We need a stand for the two cylinders of a small hot-air engine. Both axes are horizontal, 53 mm above the base. Take the point on the base under the power cylinder's axis as zero.

The power cylinder is 32 mm round, at 0. The cooler is 30 mm round, at -35, so 4 mm of space lies between them. One bolt, 6.95 mm across at its thickest, passes through the power cylinder into the cooler at axis height and pulls them together with about 1,250 N. The stand is caught between them and must position both.

Along the cylinders, the power body offers a plain band 14 mm long; the bolt crosses 8.5 mm from the band's crank end. Only 10 mm of the cooler's surface facing that band is unbroken.

The base has two 3.4 mm holes at ±5.5, in line across the cylinders and under the middle of the band. M3 screws rise 4.8 mm through them. The cylinders run at up to about 80 °C. Yearly need: 5,000.

The bolt does the holding, so the post only needs two accurate hollows for it to pull against. I mill the whole outline as one section from 6061 flat bar, 14 mm thick to match the plain band, then drill, tap and tumble it.

The 32 mm saddle supports the power cylinder from below and on its inner side. The 30 mm saddle takes the cooler's inner side. Both are open outwards, so each body comes in from its own side. The 4 mm web between them carries the clamping force. On the cooler's side that is 1,250 N on about 15 × 10 − 41 = 109 mm², or 11 MPa.

The bolt hole is 7.2 mm and lies 1.5 mm off the middle of the thickness, where the bolt crosses. The foot is 22 mm wide and has two M3 threads, 6 mm deep. Above it the post narrows to a 14 mm neck, then leans out towards the cooler.

The part in CadQuery (millimetres):

```python
"""Cylinder post. Lies on its side: y is its height, z runs along the cylinders."""

from math import radians, sqrt, tan
import cadquery as cq

PITCH = {2: 0.4, 2.5: 0.45, 3: 0.5, 4: 0.7, 6: 1}  # ISO metric coarse
POINT = 0.5 / tan(radians(59))  # length of a drill's point over its diameter
EDGE = 0.4
CORNER_R = 0.5
AXIS_H = 53  # shaft and both cylinders, above the base
COOLER_Y = -16
POWER_Y = 19
PORT_X = 23  # the hollow bolt that joins the cylinders
POST_SCREW_PITCH, POST_TAP = 11, 6
STAND_W, STAND_T, STAND_FOOT, STAND_NECK, STAND_NECK_H = 22, 14, 7.5, 14, 19
STAND_HIP, STAND_SHOULDER, STAND_REACH, STAND_H, STAND_HOLE = 31, 40, 23, 59, 7.2  # head and saddles
FIN_T = 1
FIN_GAP = 1.5
FIN_PITCH = FIN_T + FIN_GAP
COOLER_D = 30
POWER_X = 1
POWER_D = 32
POWER_FINS = 5
POWER_COLLAR = 1
POWER_BAND = POWER_COLLAR + POWER_FINS * FIN_PITCH
STAND_X = POWER_X + POWER_BAND + STAND_T / 2


def half_chord(d, h):
    """Half the width of a circle at a distance h from its centre."""
    return sqrt((d / 2) ** 2 - h**2)


def tapped(size, depth):
    """A blind tapped hole, up from the base, with the drill's point."""
    drill = size - PITCH[size]
    drill_depth = depth + 2 * PITCH[size]
    return (
        cq.Workplane("XY")
        .polyline([
            (0, 0),
            (size / 2, 0),
            (size / 2, depth),
            (drill / 2, depth),
            (drill / 2, drill_depth),
            (0, drill_depth + POINT * drill),
        ])
        .close()
        .revolve(360, (0, 0, 0), (0, 1, 0))
    )


def cylinder_post_section():
    w, neck = STAND_W / 2, STAND_NECK / 2
    cooler = COOLER_Y - POWER_Y
    return (
        cq.Workplane("XY")
        .moveTo(-w, 0)
        .lineTo(w, 0)
        .lineTo(w, STAND_FOOT)
        .threePointArc((neck, STAND_NECK_H), (w, STAND_HIP))
        .lineTo(w, STAND_SHOULDER)
        # saddle of the power cylinder
        .lineTo(half_chord(POWER_D, AXIS_H - STAND_SHOULDER), STAND_SHOULDER)
        .threePointArc(
            (0, AXIS_H - POWER_D / 2),
            (-half_chord(POWER_D, STAND_H - AXIS_H), STAND_H),
        )
        # saddle of the cooler
        .lineTo(cooler + half_chord(COOLER_D, STAND_H - AXIS_H), STAND_H)
        .threePointArc(
            (cooler + COOLER_D / 2, AXIS_H),
            (-STAND_REACH, AXIS_H - half_chord(COOLER_D, -STAND_REACH - cooler)),
        )
        .lineTo(-STAND_REACH, STAND_SHOULDER)
        .threePointArc((-neck, STAND_NECK_H), (-w, STAND_FOOT))
        .close()
    )


post = (
    cylinder_post_section()
    .extrude(STAND_T / 2, both=True)
    .edges("|Z")
    .fillet(CORNER_R)
    .faces("|Z")
    .edges()
    .chamfer(EDGE)
)

port = (
    cq.Workplane("YZ", origin=(0, AXIS_H, PORT_X - STAND_X))
    .circle(STAND_HOLE / 2)
    .extrude(-STAND_REACH)
)
post = post.cut(port)

for s in (-1, 1):
    post = post.cut(tapped(3, POST_TAP).translate((s * POST_SCREW_PITCH / 2, 0, 0)))

result = post
```
